In a roaming toy this lower gearbox half links a flat-lying motor to an upright turret; the origin is where the turret's axis meets the motor shaft's plane, with y toward the motor (mm). The motor, 20 across, 15 over its flats and 25 long with a 6 mm nose, a 10 mm tail and solder tags at x = ±7.6, has its front at y = 34.5; 2 mm gear pins stand at y = 10.5 and 21 under hubs at z = 1.3; the 38 mm turret tops out at z = −3.6 under a bush with a 10 × 1.2 flange and a 7 mm sleeve up to z = 2.85, above which an output wheel, hollow to 11 mm, has its web at z = 3.3 and must catch the turret when the toy is lifted. A lid closes at z = 0 with screws at (15.5, 26) and (−15.5, 52), the toy's floor is at z = −8.9, with bosses up to −1.8 at (±21, 11), the turret can push up with 52 N, the toy's chamber floor lies 0.2 mm above the lid and backs it, and 100,000 are made yearly.

Splitting the case in the shaft's plane gives each half simple half-round seats for the motor, so this half is an ABS moulding without slides.

Its depth changes along its length. Under the motor the floor is 1.4 mm thick and stands on the toy's floor. Over the turret the underside steps up to z = −2.4, exactly on the bush's flange, which passes the 52 N into it. The case's walls hand it on to the lid and, after 0.2 mm of play, to the chamber floor. The two mount lugs couldn't take it alone: 26 N at 8.6 mm on a section of 3.24 mm³ gives 69 MPa, more than ABS bears.

A 9.8 mm boss holds the bush's sleeve. On it stands a rim 1.2 mm thick that ends level with the bush at z = 2.85, inside the output wheel's hollow. When the toy is lifted, the wheel's web comes down 0.45 mm onto this rim, so the bush's press fit needn't carry it.

The pins stand 2.7 mm deep in 4.5 mm bosses, just short of the hubs. Flat lugs, 1.8 mm thick, reach out to all four screws.

The model, in build123d:

```python
"""Gearbox base, in the toy's coordinates: the brief's origin lies at (0, -26, 21.3)."""

import collections
import math
from build123d import *

WALL = 2.4
COLLAR_Z = 10
DRAFT = 0.7
LEAN = math.tan(math.radians(DRAFT))
SHUT_OFF = 5  # degrees of lean at the edge of a window, where the mould's halves shut on each other
CASE_CORNER = 0.7
ROOT = 0.6
LEAD = 0.3  # lead-in of bores and spigots
PIN_BORE = 2.05
BORE_FLOOR = 0.8
END_FLOAT = 0.2
PIN_BOSS = 4.5
EYELET_FLANGE = 0.25
SMALL_BOSS, SMALL_PILOT, SMALL_HOLE = 4.8, 1.6, 2.3  # 2 mm tapping screws
TURRET_Y = -26
TURRET_TOP = 17.7
THRUST_T = 1.2
BUSH_D = 7
BUSH_SEAT = 3.5
BUSH_BOSS, HANGER_T, HANGER_TAPER = BUSH_D + 2.8, 1.2, 0.1  # when the toy is lifted, the turret hangs by the output wheel on a rim of the bush's boss
SHELF_Z = TURRET_TOP + THRUST_T
MODULE = 0.5
PINION_TEETH = 10
WHEEL_TEETH = 32
CENTRES = MODULE * (PINION_TEETH + WHEEL_TEETH) / 2
GEAR_LOW = 1.3
PIN_LOW = -1.5
OUTPUT_LOW = 3.3
MOTOR_FLATS = 15
MOTOR_L = 25
MOTOR_SHAFT = 9.5
NOSE_D = 6
NOSE_L = 1.6
TAIL_D = 10
TAIL_L = 2
TAG_X = 7.6
CASE_WALL = 1.4
LUG_T = 1.8
CASE_HALF, MOTOR_ROOM, MOTOR_BED = MOTOR_FLATS / 2, MOTOR_L + 0.3, 13.6
DRIVE_Z = COLLAR_Z + WALL + CASE_WALL + CASE_HALF
DRIVE_GEARS = [(0, TURRET_Y + k * CENTRES) for k in range(3)]  # output wheel, spur wheel, crown wheel
DRIVE_MOTOR_Y = DRIVE_GEARS[2][1] + 3.2 + BORE_FLOOR + MOTOR_SHAFT
DRIVE_ROOM = (-11, 11, TURRET_Y - 9.5, DRIVE_MOTOR_Y + MOTOR_ROOM)
DRIVE_STEP_Y = DRIVE_GEARS[2][1] + 2.7
LID_SCREWS = [(15.5, 0), (-15.5, 26)]
MOUNT_SCREWS = [(21, -15), (-21, -15)]
CENTRE = [(0, 0)]
DRIVE_MOTOR = Plane((0, DRIVE_MOTOR_Y, DRIVE_Z), x_dir=(1, 0, 0), z_dir=(0, -1, 0))
JOURNAL_HIGH = DRIVE_Z + OUTPUT_LOW - END_FLOAT - EYELET_FLANGE


def turned(outline, places=CENTRE, mode=Mode.ADD):
    """An outline of (radius, z), revolved about an upright axis at each place."""
    with BuildSketch(Plane.XZ) as section:
        Polygon(*outline, align=None)
    body = revolve(section.sketch, Axis.Z, mode=Mode.PRIVATE)
    with Locations(*places):
        add(body, mode=mode)


def post(places, root, tip, d, mode=Mode.ADD, lead=0):
    """A drafted round post, d across at its tip."""
    r, back = d / 2, math.copysign(lead, root - tip)
    nose = [(r, tip + back), (r - lead, tip)] if lead else [(r, tip)]
    turned([(0, root), (r + LEAN * abs(tip - root), root), *nose, (0, tip)], places, mode)


def bore(places, mouth, end, d, lead=LEAD, draft=0):
    """A pin hole, d across behind the lead-in at its mouth."""
    r = d / 2
    entry = [(r + lead, mouth), (r, mouth + math.copysign(lead, end - mouth))] if lead else [(r, mouth)]
    turned([(0, mouth), *entry, (r - abs(end - mouth) * math.tan(math.radians(draft)), end), (0, end)], places, Mode.SUBTRACT)


def block(area, root, tip, corner=0, mode=Mode.ADD, lean=DRAFT):
    """A drafted block on the area (x0, x1, y0, y1) at its root."""
    x0, x1, y0, y1 = area
    with BuildSketch(Plane.XY.offset(root)) as plan:
        with Locations(((x0 + x1) / 2, (y0 + y1) / 2)):
            RectangleRounded(x1 - x0, y1 - y0, corner) if corner else Rectangle(x1 - x0, y1 - y0)
    extrude(plan.sketch, tip - root, taper=lean, mode=mode)


def grown(area, by):
    return area[0] - by, area[1] + by, area[2] - by, area[3] + by


def lugs(places, room, z0, z1, d=SMALL_BOSS + 1.2):
    """Flat round-ended ears from the nearer side wall of a case out to each screw."""
    with BuildSketch(Plane.XY.offset(z0)) as plan:
        for x, y in places:
            wall = room[1] + CASE_WALL / 2 if x > 0 else room[0] - CASE_WALL / 2
            with Locations((x, y)):
                Circle(d / 2)
            with Locations(((x + wall) / 2, y)):
                Rectangle(abs(x - wall), d)
    extrude(plan.sketch, z1 - z0)


def round_inside(body, radius, where=lambda middle: True):
    """Rounds the sharp inside corners of a moulding, or those whose middles lie where given."""
    sides = collections.defaultdict(list)
    for face in body.faces():
        for edge in face.edges():
            sides[edge].append((face.normal_at(edge @ 0.5), edge % 0.5))
    hollow = [edge for edge, ((normal, way), *others) in sides.items() if others and normal.cross(others[0][0]).dot(way) < -0.4]
    fillet([edge for edge in hollow if where(edge @ 0.5)], radius)


def tail_window(motor):
    """The outline of the seat for a motor's tail, with the window for its solder tags."""
    half, high = TAG_X + 1.3, 1.7
    corner = half - high * math.tan(math.radians(SHUT_OFF))
    with BuildSketch(motor.offset(-MOTOR_L)) as tail:
        Circle(TAIL_D / 2 + 0.03)
        Polygon((half, 0), (corner, high), (-corner, high), (-half, 0), (-corner, -high), (corner, -high), align=None)
    return tail.sketch


def motor_seats(motor):
    """Half-round seats for a motor's nose and tail, and a bed for its flats, whose ends stay square."""
    with BuildSketch(motor) as nose:
        Circle(NOSE_D / 2 + 0.03)
    extrude(nose.sketch, NOSE_L + 0.3, mode=Mode.SUBTRACT)
    extrude(tail_window(motor), -TAIL_L, mode=Mode.SUBTRACT)
    front, lean = 0.05 + 0.5 * LEAN, CASE_HALF * LEAN
    with BuildSketch(Plane(motor.origin, x_dir=motor.z_dir, z_dir=motor.x_dir)) as bed:
        Polygon((front + lean, 0), (front, CASE_HALF), (lean - MOTOR_ROOM, CASE_HALF), (-MOTOR_ROOM, 0), (lean - MOTOR_ROOM, -CASE_HALF), (front, -CASE_HALF), align=None)
    extrude(bed.sketch, MOTOR_BED / 2, both=True, mode=Mode.SUBTRACT)


def drive_nose_wall(root, tip):
    block((DRIVE_ROOM[0] - 0.5, DRIVE_ROOM[1] + 0.5, DRIVE_MOTOR_Y - 0.05 - NOSE_L, DRIVE_MOTOR_Y - 0.05), root, tip)


x0, x1, y0, y1 = DRIVE_ROOM
shelf, floor, gear_seat = SHELF_Z, DRIVE_Z - CASE_HALF, DRIVE_Z + GEAR_LOW - 0.1
with BuildPart() as base:
    block(grown(DRIVE_ROOM, CASE_WALL), DRIVE_Z, floor - CASE_WALL, 2.4)
    block((x0 - 3, x1 + 3, y0 - 3, DRIVE_STEP_Y - CASE_WALL), floor - CASE_WALL - 1, shelf, mode=Mode.SUBTRACT)  # room for the turret
    fillet(base.edges().group_by(Axis.Z)[0], CASE_CORNER + CASE_WALL)
    with BuildPart(mode=Mode.SUBTRACT):
        block(DRIVE_ROOM, DRIVE_Z, floor, 1)
        block((x0 - 3, x1 + 3, y0 - 3, DRIVE_STEP_Y + 0.1), floor - 1, shelf + CASE_WALL, mode=Mode.SUBTRACT)
    drive_nose_wall(floor - 0.5, DRIVE_Z)
    round_inside(base, CASE_CORNER)
    lugs(LID_SCREWS + MOUNT_SCREWS, DRIVE_ROOM, DRIVE_Z - LUG_T, DRIVE_Z)
    post(DRIVE_GEARS[:1], shelf + 0.5, shelf + BUSH_SEAT, BUSH_BOSS)
    post(DRIVE_GEARS[1:], shelf + 0.5, gear_seat, PIN_BOSS)
    round_inside(base, ROOT)
    post(LID_SCREWS, DRIVE_Z - LUG_T, DRIVE_Z - 5, SMALL_BOSS - 0.6)
    motor_seats(DRIVE_MOTOR)
    bore(DRIVE_GEARS[:1], shelf, JOURNAL_HIGH, BUSH_D)
    inner, outer, root = BUSH_BOSS / 2 - HANGER_T, BUSH_BOSS / 2, shelf + BUSH_SEAT  # the rim that the turret hangs on, level with the bush's top
    turned([(inner, root), (outer, root), (outer - HANGER_TAPER, JOURNAL_HIGH), (inner + HANGER_TAPER, JOURNAL_HIGH)], DRIVE_GEARS[:1])
    bore(DRIVE_GEARS[1:], gear_seat, DRIVE_Z + PIN_LOW, PIN_BORE)
    bore(LID_SCREWS, DRIVE_Z, DRIVE_Z - 5, SMALL_PILOT)
    bore(MOUNT_SCREWS, DRIVE_Z, DRIVE_Z - LUG_T, SMALL_HOLE, 0)

result = base.part
```
